Behind a distribution board's door, staff may touch only breaker noses and handles. This inner cover hides the rest from a 12 mm finger. Electricians lift it off by two M5 knobs.

Positions (across, up) are from the centre of the case opening, 527 x 1047 mm; depths are from the side rails' front face.

- Rails: reach in to ±233.5; M6 threads at ±248, heights 0 and ±440; pegs, 7 mm at the root, at ±248, height 220.
- Opening's lip: starts 11.7 forward.
- Breaker noses: two columns 45 x 540 at (±112, 160); shoulders 1.3 behind.
- Switch nose: 105 x 90 at (0, -235.5).
- Blanking clips: grip edges 46 apart, up to 1.6 thick with paint.
- Earth stud, with lead: on the right rail at (248, -300).
- This cover's own earth lead: 6 mm², to an M6 weld stud on its back at (210, 200).
- Plastic fences: at ±64, 0.8 behind, along the breakers.

A 50 N push between the columns may move it 2 mm. Indoors; 3,000 a year.

Laser-cut and folded steel suits a sheet this large at 3,000 a year, which would not pay for a press tool. It is powder coated. I use 1.2 mm, because 1.5 mm with two 0.08 mm coats makes 1.66 and the blanking clips grip only 1.6.

At 522 x 1042 it passes through the opening with 2.5 mm all round. The sides lie on the rails. Top and bottom have no rail, so their edges fold 14 mm forward. These returns lap the case's lip by 3.5 mm and stiffen the edges.

The breaker windows are 46 x 542, which leaves 0.5 mm beside the noses. The switch window leaves 1.5 mm. Eight slots of 11 x 8 give the screws 2.5 mm of sideways play and the pegs' roots 2 mm, so the cover can centre on the breakers. A notch 25 deep and 100 high clears the earth stud and its lead, and the rail closes it from behind.

The coating would insulate the cover from the rails, so it has its own earth lead. The M6 stud for it, which the program does not draw, is welded on the back before coating, and its 16 mm flange is masked to stay bare.

The strip between the breaker windows is 178 mm wide and leans on the fences when pushed. I estimate under 2 mm at 50 N, to be tested.

The part in CadQuery (millimetres):

```python
"""Escutcheon.

x is right and y up from the opening's centre; z is toward the user from the sheet's front face, 1.2 forward of the rails' face.
"""

import cadquery as cq

T, R = 1.5, 1.5  # depth of the cuts through the 1.2 sheet, inside bend radius
ESC = (522, 1042)
ESC_T = 1.2
ESC_SCREWS = (496, 440)
KNOB_X = 200
WINDOW = 46
PEG_Z = 220
ESC_SLOT = (11, 8)
RAIL_STUD = (248, -300)
PITCH, MODULES, WAYS = 18, 5, 6  # breaker pitch; groups in a column, and breakers in each
MODULE_L = WAYS * PITCH
BUS_L, BUS_W, BUS_Z = MODULES * MODULE_L, 130, 160
DIN_X = BUS_W / 2 + 47  # beside the 130 wide busbar housing: half of a 90 long breaker, and room to unhook it
SWITCH = (105, 161, 70)
NOSE = (105, 90, 86)
SHROUD_L = 45
SWITCH_Z = BUS_Z - BUS_L / 2 - SHROUD_L - SWITCH[1] / 2

w, h = ESC
inside = (
    cq.Workplane("XY")
    .box(w, h - 2 * ESC_T, 14, centered=(True, True, False))
    .edges("|X and <Z")
    .fillet(R)
)
panel = (
    cq.Workplane("XY", origin=(0, 0, -ESC_T))
    .box(w, h, 14 + ESC_T, centered=(True, True, False))
    .edges("|X and <Z")
    .fillet(R + ESC_T)
    .cut(inside)
)

# DIN 43880 windows for 45 noses
windows = (
    cq.Workplane("XY")
    .pushPoints([(-DIN_X, BUS_Z), (DIN_X, BUS_Z)])
    .rect(WINDOW, BUS_L + 2)
    .extrude(-T)
)
switch_window = (
    cq.Workplane("XY")
    .center(0, SWITCH_Z)
    .rect(NOSE[0] + 3, NOSE[1] + 3)
    .extrude(-T)
    .edges("|Z")
    .fillet(1.5)
)
# for the door's earth lead; the side rail closes it
lead_notch = (
    cq.Workplane("XY")
    .center(w / 2, RAIL_STUD[1])
    .rect(50, 100)
    .extrude(-T)
    .edges("|Z")
    .fillet(5)
)
screw_slots = (
    cq.Workplane("XY")
    .rarray(*ESC_SCREWS, 2, 3)
    .slot2D(*ESC_SLOT)
    .extrude(-T)
)
peg_slots = (
    cq.Workplane("XY")
    .pushPoints([(-ESC_SCREWS[0] / 2, PEG_Z), (ESC_SCREWS[0] / 2, PEG_Z)])
    .slot2D(*ESC_SLOT)
    .extrude(-T)
)
knob_holes = (
    cq.Workplane("XY")
    .pushPoints([(-KNOB_X, 0), (KNOB_X, 0)])
    .circle(5.5 / 2)
    .extrude(-T)
)

result = (
    panel.cut(windows)
    .cut(switch_window)
    .cut(lead_notch)
    .cut(screw_slots)
    .cut(peg_slots)
    .cut(knob_holes)
)
```
